- Moves the air of a 120 mm cooler fan at up to 1,800 rpm and glows: LEDs behind it shine forward into the gap outside the motor.
- Datum: the fan's rear face, on its axis; z toward the inlet.
- Air passage: radius 57.1 at z = 0, widening to 57.5 at z = 25. Struts fill z = 0 to 3.5.
- Motor: a steel cup, 33 outside and 13.5 deep, with an 8 mm hole, is glued in with its closed end at z = 21.2. A fixed board of radius 19 ends at z = 4.7.
- Shaft: steel, 2.97 mm, z = 2.5 to 21, grooved at z = 18.8 to 19.6. A washer ends at z = 17; leave 0.2.
- A 37.5 mm label covers the front.
- 100,000 a year.

It has to carry light and run true, so it is milky polycarbonate moulded round the shaft, whose groove fills and locks it.

Nine blades reach a radius of 56, which leaves 1.2 to 1.5 to the passage. They span 28 to 33° of their 40° share, so none overlaps the next along the axis and the mould opens straight, without slides. Their rear edges stay about 2.9 in front of the struts.

The hub is 42 across with 1.6 walls. Between it and the steel cup lies a gap of 2.9, crossed only by nine ribs 1.2 wide, which centre the cup and let the light past. The flat front is 39 across, enough for the label.

A boss of about 6.5 mm holds the shaft from z = 17.2. The gate sits in a pocket 0.6 deep at the centre, so its stub does not lift the label, and 1.2 of plastic remains over the shaft's end.

CAD program (CadQuery, mm):

```python
"""Impeller."""

from math import cos, radians, sin
import cadquery as cq

GATE_POCKET, GATE_SINK = 5, 0.6  # a pin gate tears off in a pocket, so its stub does not lift the label
FAN_T = 25
TUBE_TOP = 16.5
HUB_R, HUB_BOTTOM, HUB_TOP, HUB_WALL, HUB_EDGE, HUB_DRAFT = 21, 5.5, 22.8, 1.6, 1.3, 0.18
BLADES, BLADE_PHASE, TIP_R, BLADE_TOP, BLADE_DROP = 9, -106, 56, 21.3, 14
BLADE_ROWS = [(20.5, -0.5, 33), (29, 9.5, 29), (38, 19, 28), (48, 27.5, 28), (58, 36, 28)]  # radius, sweep, span
BLADE_THICK = [(0, -1.2), (0.9, -1.9), (0.9, -0.9)]  # from back to belly: leading edge, middle, trailing edge
SHAFT_D, SHAFT_Z, SHAFT_L, SHAFT_GROOVE, SHAFT_CHAMFER = 2.97, 2.5, 18.5, 2.2, 0.4
SHAFT_GROOVES, SHAFT_GROOVE_W = (1.1, 12.1, 16.3), 0.8  # the last anchors the shaft in the hub; the other two lie behind the boss
WASHER_T = 0.5
END_PLAY = 0.2
YOKE_D = 33
YOKE_TOP = HUB_TOP - HUB_WALL


def polar(radius, angle):
    return radius * cos(radians(angle)), radius * sin(radians(angle))


def revolved(points):
    """A solid of revolution about z from (radius, z) corners."""
    return cq.Workplane("XZ").polyline(points).close().revolve(360, (0, 0, 0), (0, 1, 0))


def ring(outer, inner, height):
    return cq.Workplane("XY").circle(outer / 2).circle(inner / 2).extrude(height)


def gate_pocket(d=GATE_POCKET):
    """Sunk from z = 0."""
    return revolved([(0, 0), (0, -GATE_SINK), (d / 2 - GATE_SINK, -GATE_SINK), (d / 2, 0)])


def blade_sections():
    """For each row: its plane, and the control points of the blade's back and belly from leading to trailing edge."""
    for radius, sweep_angle, span in BLADE_ROWS:
        out, half = polar(radius, span / 2)
        middle = BLADE_PHASE + sweep_angle - span / 2
        plane = cq.Plane(origin=(*polar(out, middle), 0), xDir=(*polar(1, middle + 90), 0), normal=(*polar(1, middle), 0))
        back = [cq.Vector(half, BLADE_TOP), cq.Vector(-0.1 * half, BLADE_TOP - 1), cq.Vector(-half, BLADE_TOP - BLADE_DROP)]
        yield plane, back, [point + cq.Vector(*step) for point, step in zip(back, BLADE_THICK)]


def blade():
    wires = []
    for plane, back, belly in blade_sections():
        section = (
            cq.Workplane(plane)
            .bezier(back)
            .lineTo(back[-1].x, belly[-1].y)
            .lineTo(belly[-1].x, belly[-1].y)
            .bezier(belly[::-1])
            .close()
        )
        wires.append(section.val())
    tip = cq.Workplane("XY").circle(TIP_R).extrude(FAN_T)
    return cq.Workplane(obj=cq.Solid.makeLoft(wires)).intersect(tip)


def under_blade():
    """All that lies below a blade's middle, a little past its edges: the mould parts here."""
    wires = []
    for plane, back, belly in blade_sections():
        lead, bow, trail = [(high + low) * 0.5 for high, low in zip(back, belly)]
        ahead, behind = lead.x + 0.25, back[-1].x - 0.25
        section = (
            cq.Workplane(plane)
            .bezier([lead, bow, trail])
            .lineTo(behind, trail.y)
            .lineTo(behind - 0.1, 0)
            .lineTo(ahead + 0.3, 0)
            .lineTo(ahead, lead.y)
            .close()
        )
        wires.append(section.val())
    return cq.Workplane(obj=cq.Solid.makeLoft(wires))


def hub_pad_cone():
    # Under the blades the hub's draft runs the other way
    return revolved([(0, HUB_BOTTOM), (HUB_R + 0.04, HUB_BOTTOM), (HUB_R + 0.04 + HUB_DRAFT, HUB_TOP), (0, HUB_TOP)])


def make_shaft():
    shaft = cq.Workplane("XY").circle(SHAFT_D / 2).extrude(SHAFT_L).edges("%CIRCLE").chamfer(SHAFT_CHAMFER)
    groove = ring(SHAFT_D + 1, SHAFT_GROOVE, SHAFT_GROOVE_W)
    for z in SHAFT_GROOVES:
        shaft = shaft.cut(groove.translate((0, 0, z)))
    return shaft


inner, boss = HUB_R - HUB_WALL, TUBE_TOP + WASHER_T + END_PLAY
impeller = (
    revolved([(0, YOKE_TOP), (inner - 0.2, YOKE_TOP), (inner, HUB_BOTTOM), (HUB_R, HUB_BOTTOM), (HUB_R - HUB_DRAFT, HUB_TOP), (0, HUB_TOP)])
    .faces(">Z")
    .edges()
    .fillet(HUB_EDGE)
    .union(revolved([(0, boss), (3.2, boss), (3.3, YOKE_TOP), (0, YOKE_TOP)]))
    .cut(gate_pocket().translate((0, 0, HUB_TOP)))
)
ribs = (  # ribs centre the yoke and let the light past it
    cq.Workplane("XY", origin=(0, 0, YOKE_TOP))
    .polarArray(YOKE_D / 2 + 0.02 + 3.2 / 2, 0, 360, BLADES)
    .rect(3.2, 1.2)
    .extrude(-9, taper=0.6)
)
impeller = impeller.union(ribs)
one = blade().union(under_blade().intersect(hub_pad_cone()))
for i in range(BLADES):
    impeller = impeller.union(one.rotate((0, 0, 0), (0, 0, 1), i * 360 / BLADES))
impeller = impeller.cut(make_shaft().translate((0, 0, SHAFT_Z)))

result = impeller
```
